Chips and spray must be kept out of the front bearings of a router spindle that turns at up to 24,000 rpm. The part wanted here turns with the shaft. The datum is the front face of the fixed front cap.

- Shaft: male M35 x 1.5 thread, starting 6 mm ahead of the datum. A rubbing seal is ruled out, as the shaft's surface runs at 44 m/s.
- Locknut: 51 mm across, on the same thread, front face 1 mm behind the datum. It holds the bearings and must be kept from working loose.
- Front cap: 100 mm across, with a recess 66.6 mm in diameter and 1.4 mm deep. Keep 0.3 mm clear radially and 0.4 mm axially.
- Wrench: the shaft's flats end 11 mm ahead of the datum. Stay behind them.
- Balance: the finished spindle gets its last small correction at this part, from the front.
- Protection: IP54.
- Batch: 2,000 a year, one per spindle.

With rubbing ruled out, the seal is a narrow stepped gap and a disc that throws dirt off. The 72 mm disc overlaps the edge of the cap's recess and runs 0.4 mm in front of its face. Behind it, a 66 mm step enters the recess with 0.3 mm of radial and 0.4 mm of axial clearance. Dirt would have to go inward, round the step and inward again.

The M35 thread runs through the full 7 mm. The rear face bears on the locknut, so the cover is also the second nut that jams it.

It is turned from C45 and blackened. The rim moves at π × 0.072 × 400 = 90 m/s; even a free ring at that speed would see only 7,850 × 90² = 64 N/mm², which plain steel carries easily.

Twelve 2 mm holes, 3 mm deep, lie on a 42 mm circle in the front face. They take a pin spanner and serve for trimming the balance: drilling one 1 mm deeper removes about 0.5 g mm, and 4 mm of metal lies beneath.

The model, in FreeCAD:

```python
"""Dust cover. Slinger; it also jams the locknut.

z = 0 is the cover's front face, 6 mm ahead of the front cap's face (the datum, at z = 6); z runs toward the rear.
"""

import math

import FreeCAD as App
import Part
from FreeCAD import Vector

LEAD_IN = 1
FACE_GAP = 0.4
SEAM = 0.2  # the smallest chamfers
DUST_AT, DUST_L, DUST_D, DUST_HUB_D, DUST_FOOT_D, DUST_HUB_L = -6, 7, 72, 49, 54, 2
TRIM_HOLES, TRIM_CIRCLE, TRIM_D, TRIM_DEEP = 12, 42, 2, 3  # for pin spanner and trim balancing
STEP_D = 66  # labyrinth step
FRONT_BORE = 35


def half_section(*corners):
    """The face of a turned piece. A corner is (diameter, z) or (diameter, z, chamfer)."""
    points = []
    for i, (d, z, *size) in enumerate(corners):
        corner = Vector(d / 2, 0, z)
        if size:
            for next_d, next_z, *_ in (corners[i - 1], corners[(i + 1) % len(corners)]):
                along = (Vector(next_d / 2, 0, next_z) - corner).normalize()
                points.append(corner + along * size[0])
        else:
            points.append(corner)
    return Part.Face(Part.makePolygon(points + points[:1]))


back = -DUST_AT - FACE_GAP
section = half_section((FRONT_BORE, 0, SEAM), (DUST_HUB_D, 0), (DUST_FOOT_D, DUST_HUB_L), (DUST_D, DUST_HUB_L, LEAD_IN),
                       (DUST_D, back), (STEP_D, back), (STEP_D, DUST_L, SEAM), (FRONT_BORE, DUST_L, SEAM))
cover = section.revolve(Vector(0, 0, 0), Vector(0, 0, 1), 360)

holes = []
for i in range(TRIM_HOLES):
    angle = 2 * math.pi * i / TRIM_HOLES
    at = Vector(math.cos(angle), math.sin(angle), 0) * (TRIM_CIRCLE / 2)
    holes.append(Part.makeCylinder(TRIM_D / 2, TRIM_DEEP, at))
cover = cover.cut(holes)

result = cover
Part.show(result)
```
